To report the position of a tool changer's camshaft, a 25H roller chain (6.35 mm pitch) drives a small signal shaft at the same speed, 43 rpm, and we need the sprocket on the camshaft; the other one has 32 teeth. It sits on the 45 mm shaft with its 14 mm key, fills the 20 mm between the hubs of two cams that are clamped against it, and runs the chain in the middle of that gap. The chain's plates reach 3 mm to either side of its pins, a lever's edge comes within 37 mm of the shaft's axis, the load is only the friction of the signal shaft, everything is wetted by oil, and 400 a year are required.

Equal speeds need equal sprockets, so this one has 32 teeth too, on a pitch radius of 32.4 mm. The outside of the chain then runs 35.4 mm from the axis, almost 2 mm clear of the lever.

The sprocket is also the spacer between the two cams. Its hub is exactly 20 mm long, with the teeth at the middle, so the clamped cams place the chain without any collar or set screw.

The hub's diameter is squeezed from both sides. The chain's plates reach in to 29.4 mm from the axis, and the keyway's floor lies at 26.3 mm. I make the hub 58 mm in diameter, which clears the plates by 0.4 mm and leaves 1.8 mm of steel at the keyway's corners. This is enough, because the signal shaft takes hardly any torque.

It is turned from C45, and the teeth are milled. They are 2.8 mm thick and narrow toward their tips, so that the chain finds its way on. With oil and so little load they need no hardening.

The part in CadQuery (millimetres):

```python
"""Cam sprocket."""

import math
import cadquery as cq


def sin(angle):
    return math.sin(math.radians(angle))


def cos(angle):
    return math.cos(math.radians(angle))


def polar(radius, angle, about=(0, 0)):
    return about[0] + radius * cos(angle), about[1] + radius * sin(angle)


CAM_W = 68
CAM_SEAT_D = 45
CAM_KEYWAY = (14, CAM_SEAT_D / 2 + 3.8)
FACE_CAM_Y = -54
CHAIN_PITCH = 6.35
SPROCKET_TEETH = 32
CHAIN_Y = -44
SPROCKET_R = CHAIN_PITCH / 2 / sin(180 / SPROCKET_TEETH)
CAM_SPROCKET_HUB, SPROCKET_T = 58, 2.8


def sprocket_teeth():
    """Teeth for 25H chain, about z = 0."""
    half = [(0, SPROCKET_T / 2), (SPROCKET_R - 0.5, SPROCKET_T / 2), (SPROCKET_R + 1.6, 0.9)]
    disc = (
        cq.Workplane("XZ")
        .polyline([*half, *[(r, -z) for r, z in half[::-1]]])
        .close()
        .revolve(360, (0, 0, 0), (0, 1, 0))
    )
    gap = (
        cq.Workplane("XY")
        .moveTo(*polar(1.7, -120))
        .threePointArc((-1.7, 0), polar(1.7, 120))
        .lineTo(*polar(3.2, 30, polar(1.7, 120)))
        .lineTo(*polar(3.2, -30, polar(1.7, -120)))
        .close()
        .extrude(SPROCKET_T / 2, both=True)
        .val()
    )
    gaps = (
        cq.Workplane("XY")
        .polarArray(SPROCKET_R, 0, 360, SPROCKET_TEETH)
        .eachpoint(lambda loc: gap.moved(loc))
    )
    return disc.cut(gaps)


(width, top), ends = CAM_KEYWAY, (CHAIN_Y + CAM_W / 2, CHAIN_Y - FACE_CAM_Y)
length = ends[1] - ends[0]

keyway = (
    cq.Workplane("XY", origin=(0, 0, ends[0]))
    .box(top, width, length, centered=(False, True, False))
)

sprocket = (
    cq.Workplane("XY", origin=(0, 0, ends[0]))
    .circle(CAM_SPROCKET_HUB / 2)
    .extrude(length)
    .union(sprocket_teeth())
    .faces(">Z")
    .workplane(origin=(0, 0, ends[1]))
    .hole(CAM_SEAT_D)
    .faces("<Z or >Z")
    .edges()
    .chamfer(0.5)
    .cut(keyway)
)

result = sprocket
```
